Base of a tabletop parking-lot model for classrooms; 3,000 a year. Datum: front left corner, top face; x right, y back; mm.
- Four legs: tabs 14 x 2.5, long in x, at x 11 and 224, y 7 and 139. Their shoulders bear underneath; locking keys cross 2.5 above the shoulders.
- Barrier box: two tabs 12 x 2.5, long in y, at (9.25, 31.5) and (51.75, 31.5). Leads drop between them, y 16 to 28.5.
- Tag-reader plate: tab 22 x 2.5, long in y, at (41, 80.5). Its plug, 12.4 x 5.2, passes down at (46.7, 80.5).
- Sign: tab 14 x 2.5 at (211, 46). Figure: tab 10 x 2.5 at (217, 22.5), turned -38 degrees.
- Controller: M3 screws at (19.5, 105.5), (71.5, 110.6), (71.5, 138.6). Leads rise near (52, 99) and (9, 82), plugs up to 12.4 x 5.2.
- A ramp 235 wide meets the front edge.
- 10 N at the middle: sag up to 4.
- Carton floor 270 x 190.

The job is a flat plate with many accurately placed openings, so I laser it from 2.5 plywood; one cut makes everything and no tool is needed.

The keys fix the thickness at 2.5. With legs 213 apart and 5 GPa, 10 N gives 10 x 213³ / (48 x 5,000 x 190) = 2.1 mm of sag as a simple beam. The rest of the 4 allowed is for bending from front to back, which a test must confirm.

The plate is 235 wide to match the ramp and 146 deep, which leaves 7 behind the rear legs' centre line and fits the carton. Corners are rounded to 4.

Slots are 0.08 under their tabs for a push fit. Screw holes are 3.2.

Lead openings let whole plugs through: 32 x 9 in the barrier box, 18 x 9 and 10 x 16 by the controller. The reader's opening is 13.5 long and breaks into the middle of its slot, so about 4 of wood still backs each end of the tab.

The model, in FreeCAD:

```python
"""Parking deck. The origin is at the front left corner of the underside; the top face is at z = 2.5."""

import math
import FreeCAD as App
import Part
from FreeCAD import Vector

T = 2.5                       # basswood plywood
FIT = 0.08                    # slots are this much under their tabs: a push fit, set by a trial cut on each batch of sheet
M3_HOLE = 3.2
DECK, DECK_R = (235, 146), 4
LEG_INSET = (11, 7)
LEG_TAB = 14
GATE = (30.5, 31.5)
GATE_W = 50
GATE_SIDE_X = GATE_W / 2 - 1.5 * T
FLOOR_TAB = 12
GATE_HOLE = (GATE[0], GATE[1] - 8, 32, 9)      # the leads leave the box downward
READER = (41, 80.5)
READER_TAB = 22
READER_HOLE = (READER[0] + 7, READER[1], 14, 13.5)      # for the reader's plug; the tab's two ends stand in solid wood
SIGN_TAB, FIGURE_TAB = 14, 10
PARKING_SIGN = (211, 46)
PARKING_FIGURE = (217, 22.5, -38)
PARKING_HOLES = [GATE_HOLE, (9, 82, 10, 16), READER_HOLE, (52, 99, 18, 9)]
UNO_HOLES = [(13.97, 2.54), (66.04, 7.62), (66.04, 35.56), (15.24, 50.8)]      # the last one, beside a header, stays empty
PARKING_STACK = (5.5, 103, 0)
CUT = 1                       # cutters stand out this far above and below the sheet


def slot(x, y, length, turn=0):
    return window(0, 0, length - FIT, T - FIT).transformed(frame(x, y, turn).toMatrix())


def window(x, y, width, depth):
    return Part.makeBox(width, depth, T + 2 * CUT, Vector(x - width / 2, y - depth / 2, -CUT))


def holes(points, d):
    return [Part.makeCylinder(d / 2, T + 2 * CUT, Vector(x, y, -CUT)) for x, y in points]


def row(ways, pitch, x=0, y=0, turn=0):
    """Evenly spaced points about a middle."""
    c, s = math.cos(math.radians(turn)), math.sin(math.radians(turn))
    return [(x + c * pitch * (k - (ways - 1) / 2), y + s * pitch * (k - (ways - 1) / 2)) for k in range(ways)]


def grid(width, depth, x=0, y=0):
    return [(x + i * width / 2, y + j * depth / 2) for j in (1, -1) for i in (-1, 1)]


def frame(x, y, turn=0):
    return App.Placement(Vector(x, y, 0), App.Rotation(Vector(0, 0, 1), turn))


def leg_spots(size):
    return grid(size[0] - 2 * LEG_INSET[0], size[1] - 2 * LEG_INSET[1], size[0] / 2, size[1] / 2)


def deck_blank(size, radius, stack, cable_holes):
    """The outline, leg slots, the controller's screw holes and the lead openings."""
    blank = Part.makeBox(size[0], size[1], T)
    corners = [e for e in blank.Edges if e.BoundBox.ZLength > T / 2]
    blank = blank.makeFillet(radius, corners)
    cutters = [slot(*at, LEG_TAB) for at in leg_spots(size)]
    cutters += [h.transformed(frame(*stack).toMatrix()) for h in holes(UNO_HOLES[:3], M3_HOLE)]
    cutters += [window(*hole) for hole in cable_holes]
    return blank.cut(cutters)


def gate_slots():
    return [slot(*at, FLOOR_TAB, 90) for at in row(2, 2 * GATE_SIDE_X, *GATE)]


piece = deck_blank(DECK, DECK_R, PARKING_STACK, PARKING_HOLES)
piece = piece.cut(gate_slots() + [
    slot(*READER, READER_TAB, 90),
    slot(*PARKING_SIGN, SIGN_TAB),
    slot(*PARKING_FIGURE[:2], FIGURE_TAB, PARKING_FIGURE[2]),
])

result = piece.removeSplitter()
Part.show(result)
```
